A seven-segment LED display in a laboratory mixer must be read through a thin, light-diffusing cover, and this part carries each segment's light up to that cover without spill into the next. The display is 7.6 x 12.7 mm; from the centre of its top face, the horizontal segments lie at 0 and ±3.6 mm, the upright ones at ±2.3 mm, all slanted 8 degrees, with a point at (3.25, -3.6). The cover's underside slopes from about 3.3 mm above that face at the front to 6.5 mm at the back, in a pocket about 10.5 x 11.3 mm, and stays at least 1.5 mm above that face around the pocket; the part sees no load, stays dry at 5 to 40 °C, and is needed 10,000 times a year.

Light that spreads between display and cover would blur the digit, so each of the seven segments and the point gets its own well. The part is injection moulded in opaque, reflecting white PC, which sends light up the well instead of through its walls.

The wells are 0.95 mm wide. The horizontal ones are 3.3 mm long and the upright ones 2.3 mm, which leaves about half a millimetre of wall where they come closest at the corners. They widen slightly upward, so the core pins draw out.

The top follows the cover's slope with a gap of 0.5 mm. That is close enough to tell the segments apart, but does not stop all spill: light that leaves a well at 45 degrees strays 0.5 mm sideways, about the wall between the wells at the corners, and flatter light reaches the end of the next segment. A closer top would not stay off the thin skin in every mixer. The 1.6 mm board under the display may be 10% thicker, or 0.16 mm, and the display itself 0.25 mm taller, 0.41 mm in all, so with a gap of 0.15 mm the block could press up to 0.26 mm into the skin. With 0.5 mm it stays 0.09 mm off. So does the ledge round its foot, which ends 1 mm above the display's face, under a cover that is at least 1.5 mm above it. The block is 9.6 x 10.4 mm and has about 0.5 mm of play a side in the pocket. A skirt at its foot reaches 1.2 mm down round the display with 0.15 mm a side, which lines up the wells and gives a place for glue. The sides of such displays commonly vary by 0.25 mm, so a large one measures 7.85 x 12.95 mm. It enters the 7.9 x 13 mm opening, but would be 0.15 mm too big for one with 0.05 mm a side. On a small one the wells can sit up to 0.28 mm off the segments, less than a third of their width.

The part in build123d (millimetres):

```python
"""Light mask. Caps the display. One opaque, reflecting well for each segment and the point leads its light up to the cover's skin.
Drawn in its place in the mixer: the centre of the display's top face is at (6.3, -49.3, 23.1), and the front is toward -Y."""

from functools import cache
from math import cos, pi, radians, sin, tan
from build123d import *

HALF = 61.5
FULL = 4.1
SEAM = 21.4
SEAM_GAP = 0.3
COVER_SIDE = [(SEAM + SEAM_GAP, HALF, FULL), (SEAM + 1.2, HALF - 0.03, FULL), (25.2, 61, FULL)]
COVER_EDGE = [COVER_SIDE[-1], (25.8, 60.6, FULL), (26.1, 60, FULL)]
COVER_TOP = [COVER_EDGE[-1], (27.7, 53, 2.9), (30.1, 45.5, 2.1), (33.5, 38, 2)]
DIGIT, DIGIT_W, DIGIT_H, DIGIT_SLANT, BAR = (6.3, -49.3), 4.6, 7.2, 8, 0.95
SKIN, MASK_W, MASK_L = 0.9, 9.6, 10.4  # the cover is thinned over the digit, which glows through it
BOARD_Z = 16.4
BOARD_T = 1.6
BOARD_TOP = BOARD_Z + BOARD_T
DISPLAY_W, DISPLAY_L, DISPLAY_H = 7.6, 12.7, 5.1
DOWN = (Align.CENTER, Align.CENTER, Align.MAX)


def around(centre, r, count, start):
    turns = [radians(start + 360 * k / count) for k in range(count)]
    return [(centre[0] + r * cos(a), centre[1] + r * sin(a)) for a in turns]


def outline(z, half, full):
    points = [Vector(x, y) * (half / (abs(x) ** full + abs(y) ** full) ** (1 / full)) for x, y in around((0, 0), 1, 32, 90)]
    edge = Edge.make_spline(points + points[:1], [(-half * pi / 16, 0, 0)] * 2, parameters=list(range(33)), scale=False)
    return Pos(0, 0, z) * Face(Wire([edge]))


def lofted(rows, ruled=False):
    return Solid.make_loft([outline(*row).outer_wire() for row in rows], ruled)


@cache
def under_cover(depth):
    """All that lies this far or more below the cover's face."""
    top = [(z - depth, half, full) for z, half, full in COVER_TOP]
    top[0] = (top[0][0], HALF - depth - 0.2, FULL)
    with BuildPart() as body:
        add(lofted([(SEAM - 1, HALF - depth, FULL), top[0]]))
        add(lofted(top))
    return body.part


def mask_block(grow=0):
    with BuildPart() as block:
        with BuildSketch(Plane.XY.offset(BOARD_TOP + DISPLAY_H)):
            with Locations(DIGIT):
                RectangleRounded(MASK_W + 2 * grow, MASK_L + 2 * grow, 1 + grow)
        extrude(amount=10, taper=1)
    return block.part


face, lean = BOARD_TOP + DISPLAY_H, tan(radians(DIGIT_SLANT))
with BuildPart() as mask:
    add(mask_block() & under_cover(SKIN + 0.5))  # stays off the skin even on a thick board and a tall display
    with BuildSketch(Plane.XY.offset(face - 1.2)):
        with Locations(DIGIT):
            RectangleRounded(MASK_W + 0.4, DISPLAY_L + 2.4, 0.6)
    extrude(amount=2.2, taper=1)
    with Locations((*DIGIT, face)):
        Box(DISPLAY_W + 0.3, DISPLAY_L + 0.3, 2, align=DOWN, mode=Mode.SUBTRACT)  # displays vary by 0.25
    with BuildSketch(Plane((*DIGIT, face))):
        with Locations([(y * lean, y) for y in (-DIGIT_H / 2, 0, DIGIT_H / 2)]):
            SlotOverall(DIGIT_W - 1.3, BAR)
        with Locations([(x + y * lean, y) for x in (-DIGIT_W / 2, DIGIT_W / 2) for y in (-DIGIT_H / 4, DIGIT_H / 4)]):
            SlotOverall(DIGIT_H / 2 - 1.3, BAR, rotation=90 - DIGIT_SLANT)
        with Locations((DIGIT_W / 2 + BAR, -DIGIT_H / 2)):
            Circle(BAR / 2)
    extrude(amount=8, taper=-0.5, mode=Mode.SUBTRACT)

result = mask.part
```
